A switch box on a robot's deck has a loose lid that carries the emergency stop button. Two supports inside tie the lid, the box and the deck together.

- Datum: the upper face of the box's floor. The lid's underside is 39.5 mm above it.
- From below an M3 screw comes up through deck and floor and reaches 5.5 mm past the datum. From above an M3 screw reaches 4.5 mm below the lid.
- The lid also rests on the box's walls and must lie flat on them.
- The button's nut, 19 mm across flats, is centred 20 mm from the nearer support's axis. The box's rear wall is 9.5 mm from both axes.
- A palm strikes the button with up to 100 N.
- The lid comes off for service while the box stays fixed.
- Two a year.

Separate threads at the two ends let the lid come off while the lower screw still holds the box to the deck. So each support is a plain round pillar, 39.5 mm long, with an M3 thread 8 mm deep in both ends. Turning faces both ends square, but the lid lies flat on pillars and walls together only if their heights agree, and folded walls can come out a few tenths of a millimetre off. So I measure the walls from the floor's upper face and have both pillars faced to that height, or up to 0.1 mm under it.

I make it 8 mm in diameter from 6061 bar. That leaves 2.5 mm of metal round each thread, at least 5 mm to the button's nut and 5.5 mm to the rear wall, enough for wires to pass.

If one pillar took the whole palm strike, the ring round the thread would carry 100 N on 43 mm², or 2.3 MPa. The screws set the diameter, not the load.

CAD program (FreeCAD, mm):

```python
"""Lid pillar."""

import FreeCAD as App
import Part
from FreeCAD import Vector

PITCH = {2.5: 0.45, 3: 0.5, 4: 0.7, 5: 0.8}
EDGE = 0.3  # broken edge
SHEET_T = 1.5
SWITCH_BOX = (70, 66, 41)
UP = Vector(0, 0, 1)
DOWN = Vector(0, 0, -1)


def drilled(shape, places, d, depth):
    """Holes at places given as (point, direction out of the work)."""
    return shape.cut([Part.makeCylinder(d / 2, depth, point, way * -1) for point, way in places])


def tapped(shape, places, d, depth):
    """A blind thread, with the tap drill three pitches deeper."""
    shape = drilled(shape, places, d, depth)
    return drilled(shape, places, d - PITCH[d], depth + 3 * PITCH[d])


PILLAR_L = SWITCH_BOX[2] - SHEET_T

pillar = Part.makeCylinder(8 / 2, PILLAR_L)
rims = [e for e in pillar.Edges if isinstance(e.Curve, Part.Circle)]
pillar = pillar.makeChamfer(EDGE, rims)
pillar = tapped(pillar, [(Vector(0, 0, PILLAR_L), UP), (Vector(0, 0, 0), DOWN)], 3, 8)

result = pillar
Part.show(result)
```
